The bell is the spinning outer shell of a drone's direct-drive motor. It carries the magnets round a fixed stator and passes their torque to the propeller.

Heights are measured down from the shaft flange's face:

- Flange: 49 mm across, with a 20 mm pilot standing up from it and four M6 threads on an 18 mm radius. The propeller's neck, 56 mm across, clamps the bell from above with the same screws.
- Magnet ring: 144 mm outside, 690 g, from 16 to 53 mm down. It clears the stator by less than 1 mm.
- Stator windings: up to 12.5 mm down, 125 mm across. They need cooling air.
- The motor's fixed base, 136 mm across, has its top at 71 mm.
- Duty: 32 N m peak, 3,350 rpm, rain.
- 80 a year.

With less than 1 mm between magnets and stator, the magnet seat must run true to the pilot bore. Turning both in one chucking gives that, so the bell is turned from a disc of 6061-T6, which is light and carries heat away.

The seat is 144.1 mm, leaving 0.05 mm all round for adhesive, and ends at a shoulder that sets the ring's height. Outside it the wall is about 2.5 mm. Even if that wall alone held the ring at 3,350 rpm (351 rad/s), the pull of 0.69 × 0.070 × 351² / 2π = 950 N over 91 mm² would add only about 10 MPa.

The roof is 4 mm thick and clamped between flange and neck. At 32 N m, each of the four screws passes about 440 N at its radius.

Warm air leaves through 36 radial holes of 6 mm, just under the roof. They open into a groove 7 mm wide, and the 168 mm rim above it shields them from rain. The bell is drilled in a jig and anodised.

The model, in build123d:

```python
"""Motor bell. z points up, and the shaft flange's face is at z = 76: a height given as d down is z = 76 - d."""

from collections import namedtuple
from functools import cache
from math import cos, radians, sin, tan
from build123d import *

BELL_D = 149
RIM_D = 168
BELL_TOP = 80
BELL_T = 4
STACK = 35
STACK_Z = 24
SHAFT_D = 20
NECK_HOLE_R = 18
NX = (-1, 0, 0)
NZ = (0, 0, -1)
BELOW = (Align.CENTER, Align.CENTER, Align.MAX)
RIVET_D = 6
SUNK_D = {4.5: 9, RIVET_D: 7}                          # countersinks for ISO 10642 M4 and for a rivet nut's head
LEAD_IN = 0.5
PITCH = {3: 0.5, 4: 0.7, 5: 0.8, 6: 1, 8: 1.25, 10: 1.5, 12: 1, 16: 1.5, 20: 1.5}   # M12, M16 and M20 are fine threads
Bore = namedtuple("Bore", "at into d depth kind")


def bores(points, into, d, depth, kind="plain"):
    """Holes. plain, reamed, tapped and sunk go through a wall; blind is tapped and seat is reamed, each with its drill's point."""
    return [Bore(tuple(p), tuple(into), d, depth, kind) for p in points]


def seen_from(frame, holes):
    """Holes given in a frame, in the coordinates that the frame stands in."""
    return [h._replace(at=tuple((frame * Pos(h.at)).position), into=tuple((frame * Pos(h.into)).position - frame.position)) for h in holes]


def lead_in(at, into, d):
    with Locations(Plane(at, z_dir=-Vector(into))):
        Cone(d / 2 - LEAD_IN, d / 2 + LEAD_IN, 2 * LEAD_IN, align=BELOW, mode=Mode.SUBTRACT)


def has_lead_in(hole):
    return hole.kind == "reamed" and hole.d > 6


def drill(*tables):
    """Cuts the holes into the piece being built."""
    for hole in (h for table in tables for h in table):
        with Locations(Plane(hole.at, z_dir=-Vector(hole.into))):
            Cylinder(hole.d / 2, hole.depth, align=BELOW, mode=Mode.SUBTRACT)
            if hole.kind == "sunk":
                Cone(0, SUNK_D[hole.d] / 2, SUNK_D[hole.d] / 2, align=BELOW, mode=Mode.SUBTRACT)
            if hole.kind in ("blind", "seat"):
                core, deep = ((hole.d - PITCH[hole.d]) / 2, hole.depth + 2.5 * PITCH[hole.d]) if hole.kind == "blind" else (hole.d / 2 - 0.1, hole.depth + 0.5)
                Cylinder(core, deep, align=BELOW, mode=Mode.SUBTRACT)
                with Locations((0, 0, -deep)):
                    Cone(0, core, core / tan(radians(59)), align=BELOW, mode=Mode.SUBTRACT)
        if has_lead_in(hole):
            lead_in(hole.at, hole.into, hole.d)


def outline(points, r=0):
    """A sketch through points (x, y) or (x, y, corner radius)."""
    twice_area = sum(a[0] * b[1] - a[1] * b[0] for a, b in zip(points, [*points[1:], points[0]]))
    with BuildSketch() as sketch:
        Polygon(*[p[:2] for p in (points if twice_area > 0 else points[::-1])], align=None)
        for p in points:
            if radius := p[2] if len(p) > 2 else r:
                fillet(sketch.vertices().sort_by_distance((p[0], p[1], 0))[0], radius)
    return sketch.sketch


def turned(profile):
    """Revolves (radius, z) points about z in the piece being built."""
    revolve(Plane.XZ * outline(profile), Axis.Z)


RING_D, RING_Z = 144, (STACK_Z - 1, STACK_Z + STACK + 1)
BELL_LOW, BELL_ROOF, GROOVE = 8, BELL_TOP - BELL_T, (69, 76)
BELL_OUTSIDE = [(BELL_D / 2, BELL_LOW), (BELL_D / 2, 62), (RIM_D / 2 - 2, 66), (RIM_D / 2 - 2, GROOVE[0]), (BELL_D / 2, GROOVE[0]), (BELL_D / 2, GROOVE[1]),
                (RIM_D / 2, GROOVE[1]), (RIM_D / 2, BELL_TOP - 1), (RIM_D / 2 - 1, BELL_TOP)]
BELL_INSIDE = [(SHAFT_D / 2, BELL_TOP), (SHAFT_D / 2, BELL_ROOF), (RING_D / 2 - 1.5, BELL_ROOF), (RING_D / 2 - 1.5, RING_Z[1]), (RING_D / 2 + 0.05, RING_Z[1]),
               (RING_D / 2 + 0.05, BELL_LOW + 0.5), (RING_D / 2 + 0.55, BELL_LOW)]


def neck_holes(z, d, depth, kind="plain"):
    return bores([(NECK_HOLE_R * cos(radians(a)), NECK_HOLE_R * sin(radians(a)), z) for a in range(45, 360, 90)], NZ, d, depth, kind)


BELL_HOLES = neck_holes(BELL_TOP, 6.6, BELL_T) + [h for a in range(0, 360, 10) for h in seen_from(Rot(0, 0, a), bores([(BELL_D / 2, 0, sum(GROOVE) / 2)], NX, 6, 6))]


@cache
def make_motor_bell():
    with BuildPart() as bell:
        turned(BELL_OUTSIDE + BELL_INSIDE)
        drill(BELL_HOLES)
    return bell.part


result = make_motor_bell()
```
